- Covers the opening in a robot's shoulder through which its motor and belt are fitted. Guests see it.
- Opening's rim: flat, from radius 63.5 to 75 about two centres, the gear at (0, 0) and the motor at (0, 79).
- Threads in the rim: M4 at (±44.5, -53.1), (±69.3, 39.5) and (±44.5, 132.1).
- The motor stands 13.5 mm proud of the rim; its end is 69 mm across. Leads need room over it.
- A foam gasket, 0.7 mm when squeezed, lies on the rim.
- Splashed with drink and wiped daily; no other load than a hand.
- 600 a year, all alike.

A visible, domed shell at 600 a year suits an injection mould, and ABS takes wiping and knocks. The wall is 2.5 mm, and about 2.2 mm round the screw notches.

The outline follows the rim: 75 mm radius about both centres, so 150 × 229 mm. At 27 mm high it leaves about 11 mm over the motor's end for leads. The sides lean 1 in 10, which lets the shell leave its mould, and the roof is slightly crowned.

The screws would be very long if they went through the roof. Each sits instead in a notch that is open to the side, with 3 mm of plastic under its head, so a short M4 reaches the rim. The notches widen upward by 3° for the mould. They cut deep into the shell, so their inside corners have 1.2 mm coves.

The model, in build123d:

```python
"""Shoulder cover."""

import math
from collections import namedtuple
from build123d import *

Belt = namedtuple("Belt", "pitch width length small large")
Cover = namedtuple("Cover", "r span high crown edge screws screw")


def polar(r, angle):
    return r * math.cos(math.radians(angle)), r * math.sin(math.radians(angle))


def both(*points):
    """The points and their mirror images in the first coordinate."""
    return [(side * a, b) for a, b in points for side in (1, -1)]


def oblong(a0, a1, b0, b1, r):
    return [(a0, b0, r), (a1, b0, r), (a1, b1, r), (a0, b1, r)]


def laid(points, angle, a=0, b=0):
    """Points or corners turned by an angle, then shifted."""
    c, s = polar(1, angle)
    return [(a + c * p[0] - s * p[1], b + s * p[0] + c * p[1], *p[2:]) for p in points]


def pitch_d(belt, teeth):
    return belt.pitch * teeth / math.pi


def centres(belt):
    """The centre distance that a stock belt gives."""
    free = (belt.length - belt.pitch * (belt.small + belt.large) / 2) / 4
    return round(free + math.sqrt(free ** 2 - pitch_d(belt, belt.large - belt.small) ** 2 / 8), 2)


FOREARM = 470
SHELL = 2.5
SCREW_LAND = 3
COVE = 1.2
CLEAR = {3: 3.4, 4: 4.5, 5: 5.5, 6: 6.6, 8: 9}
BUTTON_HEAD = {3: (5.7, 1.65, 2), 4: (7.6, 2.2, 2.5)}  # ISO 7380: head, height, key
BELT = {1: Belt(5, 15, 370, 34, 50), 2: Belt(5, 15, 370, 34, 50), 3: Belt(5, 9, 300, 28, 35), 4: Belt(3, 6, 174, 20, 44), 5: Belt(3, 6, 324, 27, 28)}
SPAN = {n: centres(belt) for n, belt in BELT.items()}
SHOULDER_COVER = Cover(75, SPAN[2], 27, 6, 12, both(polar(69.3, -50), (69.3, SPAN[2] / 2), *laid([polar(69.3, 50)], 0, 0, SPAN[2])), 4)
FORK_COVER_Z = 310
FORK_COVER = Cover(45, FOREARM - FORK_COVER_Z, 16.5, 1.5, 7, [*both(polar(39.5, -30), (38.5, 96)), (0, 201)], 3)


def spot(way, at, level):
    a, b = at[:2]
    return Vector({"X": (level, a, b), "Y": (a, level, b), "Z": (a, b, level)}[way[1]])


def facing(way, at=(0, 0), level=0):
    """A place whose z points out of the work toward that side."""
    return Plane(spot(way, at, level), x_dir=spot(way, (1, 0), 0), z_dir=spot(way, (0, 0), int(way[0] + "1"))).location


def rounding(corners):
    """For each corner (a, b, radius) of a closed outline: where its arc starts, passes and ends, and its radius, negative for a right turn."""
    arcs = []
    for before, corner, after in zip([corners[-1], *corners], corners, [*corners[1:], corners[0]]):
        p, r = Vector(corner[:2]), corner[2] if len(corner) > 2 else 0
        if r < 1e-6:
            arcs.append((p, p, p, 0))
            continue
        u, v = (Vector(before[:2]) - p).normalized(), (Vector(after[:2]) - p).normalized()
        half = math.acos(u.dot(v)) / 2
        leg = r / math.tan(half)
        arcs.append((p + u * leg, p + (u + v).normalized() * (r / math.sin(half) - r), p + v * leg, math.copysign(r, v.cross(u).Z)))
    return arcs


def outline(corners):
    """A face in XY through corners, rounded where they have a radius."""
    arcs, edges = rounding(corners), []
    for (start, middle, end, r), following in zip(arcs, arcs[1:] + arcs[:1]):
        if r:
            edges.append(Edge.make_three_point_arc(start, middle, end))
        if (following[0] - end).length > 1e-6:
            edges.append(Edge.make_line(end, following[0]))
    return Face(Wire(edges))


def turned(profile):
    """A solid of revolution about z through (radius, z, corner radius)."""
    return Solid.revolve(Plane.XZ * outline(profile), 360, Axis.Z)


def rod(axis, at, d, start, end, d_end=None):
    """A cylinder or cone along an axis between two levels."""
    plane = Plane(facing(("+" if end > start else "-") + axis, at, start))
    return Solid.make_cone(d / 2, d_end / 2, abs(end - start), plane) if d_end else Solid.make_cylinder(d / 2, abs(end - start), plane)


def grown(corners, by):
    """A convex, anticlockwise outline moved outward."""
    moved = []
    for before, corner, after in zip([corners[-1], *corners], corners, [*corners[1:], corners[0]]):
        p = Vector(corner[:2])
        u, v = (Vector(before[:2]) - p).normalized(), (Vector(after[:2]) - p).normalized()
        p -= (u + v) * (by / v.cross(u).Z)
        moved.append((p.X, p.Y, max(corner[2] + by, 0)))
    return moved


def prism(axis, corners, start, end, draft=0):
    """An outline drawn along an axis between two levels; with draft it narrows toward the end."""
    plane = {"X": Plane.YZ, "Y": Plane.XZ, "Z": Plane.XY}[axis]
    first, last = (spot("+" + axis, (0, 0), level) for level in (start, end))
    if not draft:
        return Solid.extrude(Pos(first) * (plane * outline(corners)), last - first)
    narrow = grown(corners, -abs(end - start) * math.tan(math.radians(draft)))
    return Solid.make_loft([(Pos(p) * (plane * outline(c))).outer_wire() for p, c in ((first, corners), (last, narrow))], True)


def track(r, span):
    """A slot's outline, from a centre at the origin to one at y = span."""
    return oblong(-r, r, -r, span + r, r)


def outward(cover, x, y):
    """The direction from a screw to the cover's rim."""
    return math.degrees(math.atan2(y - min(max(y, 0), cover.span), x))


def cove(corners):
    """Rounds a moulding's inside corners, but not its rim."""
    fillet([edge for edge in corners if edge.center().Z > 0.01], COVE)


def cover_body(cover, wall=0):
    """A cover's outside with its screw notches; with a wall, the room under it."""
    r, high = cover.r - wall, cover.high - wall
    half = [(r, 0), (r - 0.1 * (high - cover.crown), high - cover.crown, cover.edge - wall), (0.4 * r, high, 150)]
    notch = BUTTON_HEAD[cover.screw][0] / 2 + 1 + 0.8 * wall
    with BuildPart() as body:
        if cover.span:
            profile = Plane.XZ * outline([(0, 0), *half, (0, high)])
            add(Solid.revolve(profile, 180, Axis((0, 0, 0), (0, 0, -1))))
            add(Solid.extrude(Plane.XZ * outline(half + [(-p[0], *p[1:]) for p in half[::-1]]), (0, cover.span, 0)))
            add(Pos(0, cover.span, 0) * Solid.revolve(profile, 180, Axis.Z))
        else:
            add(turned([(0, 0), *half, (0, high)]))
        for x, y in cover.screws:
            add(prism("Z", laid(track(notch, 15), outward(cover, x, y) - 90, x, y), -1 if wall else SCREW_LAND, cover.high + 1, -3), mode=Mode.SUBTRACT)
            if wall and cover in (SHOULDER_COVER, FORK_COVER):  # their notches are deep
                cove(edges(Select.NEW))
    return body.part


def cover_holes(cover):
    return [rod("Z", p, CLEAR[cover.screw], 0, SCREW_LAND) for p in cover.screws]


cover = SHOULDER_COVER

with BuildPart() as shell:
    add(cover_body(cover))
    add(cover_body(cover, SHELL), mode=Mode.SUBTRACT)
    add(cover_holes(cover), mode=Mode.SUBTRACT)

result = shell.part
```
